On a reducer's crank, caged rollers run round an eccentric. A washer beside each eccentric keeps the cage from wandering off.

- The crank's journal is 30 mm. The eccentric beside it is 42 mm, set 2.2 mm off the journal's axis.
- The cage ring is 48 to 54 mm across, centred on the eccentric.
- On the other side sits a bearing cone, 44 mm across its face. The space between cone and eccentric is 1.5 mm.
- The crank, with washers fitted, must pass through a disc's 60 mm bore that is centred on the eccentric.
- The cage rubs lightly in grease. The cone presses with about 8 kN.
- 18,000 a year, six per reducer.

Two needs pull on the outside diameter: cover the cage, yet pass through the disc. The washer is centred on the journal, so it stands 2.2 mm off the bore's centre. At 55 mm its far edge reaches 27.5 + 2.2 = 29.7 mm, just inside the 30 mm bore. On the near side it still reaches 25.3 mm, past the cage's inner edge at 24.

The bore is 30.5 mm, an easy fit on the journal. Thickness is 1.5 mm, ground on both faces, because it fixes where the cone sits.

A rubbing cage would wear soft steel, so it is blanked from case-hardening strip and carburised before grinding. Blanking suits a flat ring at 18,000 a year.

CAD program (build123d, mm):

```python
"""Crank washer."""

from build123d import *

WASHER_OD, WASHER_BORE, WASHER_T = 55, 30.5, 1.5  # keeps the roller cage on, and passes through a disc's bore
outer = WASHER_OD
bore = WASHER_BORE
thickness = WASHER_T

with BuildPart() as ring:
    with BuildSketch():
        Circle(outer / 2)
        Circle(bore / 2, mode=Mode.SUBTRACT)
    extrude(amount=thickness)

result = ring.part
```
